A loaded cassette is lifted by two equal folding handles, taken together in one hand. All sizes here are from a handle's pivot axis.

- The axis lies 42.5 mm from the cassette's middle; the other handle mirrors it. Raised, the grips must meet over the middle.
- Each handle turns on two 3 mm pins, which cross channels 9 mm wide, 81 mm between centres.
- Folded, it rests on a floor 4 mm below the axis. Nothing may stand more than 11 mm above that floor. A gap for the grip and fingertips runs from 74.5 to 102.5 mm out.
- Around each pin the floor has an opening 18 mm long. A sheet slides past beneath the floor, so nothing may reach more than 7 mm below the axis.
- The pair lifts 300 N without lasting bend.
- Gloved hands, deionised water, no paint.
- 1,200 a year.

Bare 304 rod needs no paint and bends to shape without a dedicated mould. An 8 mm rod fits the 9 mm channels and, folded, stays 3 mm below the height limit.

The grip is 91 mm from the axis, inside its gap. Raised, each handle leans 25° past vertical until the grips touch, with their undersides 78 mm above the axis.

At that lean each handle pulls 150 / cos 25° = 166 N. Taken at mid-grip, 166 × 81 / 4 = 3,362 N·mm on 50.3 mm³ gives 67 MPa, well below the roughly 200 MPa where 304 yields.

The bends have a 12 mm centreline radius, one rod diameter on the inside. The legs run 5 mm past the axis, leaving 3.3 mm of steel beyond the 3.4 mm holes. Chamfered ends swing within 6.1 mm of the axis, so they miss the sheet. Both holes are drilled after bending, so they line up.

The inside width is only 73 mm, tight for four gloved fingers.

The part in OpenSCAD (millimetres):

```openscad
// Handle. It turns about the y axis; the grip lies toward +x.

$fn = 96;

ROD_D = 8;
HANDLE_W = 81;
HANDLE_L = 91;
HANDLE_R = 12;
HANDLE_TAIL = 5;
ROD_CHAMFER = 0.5;
HANDLE_HOLE = 3.4;

eps = 0.01;
y = HANDLE_W / 2;

// Straight rod along +z, chamfered at its foot
module leg(length) {
    r = ROD_D / 2;
    rotate_extrude()
        polygon([
            [0, 0],
            [r - ROD_CHAMFER, 0],
            [r, ROD_CHAMFER],
            [r, length],
            [0, length]
        ]);
}

// Quarter bend from the leg at -y into the grip
module bend() {
    translate([HANDLE_L - HANDLE_R, HANDLE_R - y, 0])
        rotate([0, 0, -90])
            rotate_extrude(angle = 90)
                translate([HANDLE_R, 0])
                    circle(d = ROD_D);
}

module half_handle() {
    translate([-HANDLE_TAIL, -y, 0])
        rotate([0, 90, 0])
            leg(HANDLE_TAIL + HANDLE_L - HANDLE_R + eps);
    bend();
}

difference() {
    union() {
        half_handle();
        mirror([0, 1, 0]) half_handle();

        // Grip
        translate([HANDLE_L, 0, 0])
            rotate([90, 0, 0])
                cylinder(d = ROD_D, h = HANDLE_W - 2 * HANDLE_R + 2 * eps, center = true);
    }

    // Pivot holes through both legs
    rotate([90, 0, 0])
        cylinder(d = HANDLE_HOLE, h = HANDLE_W + ROD_D + 2 * eps, center = true);
}
```
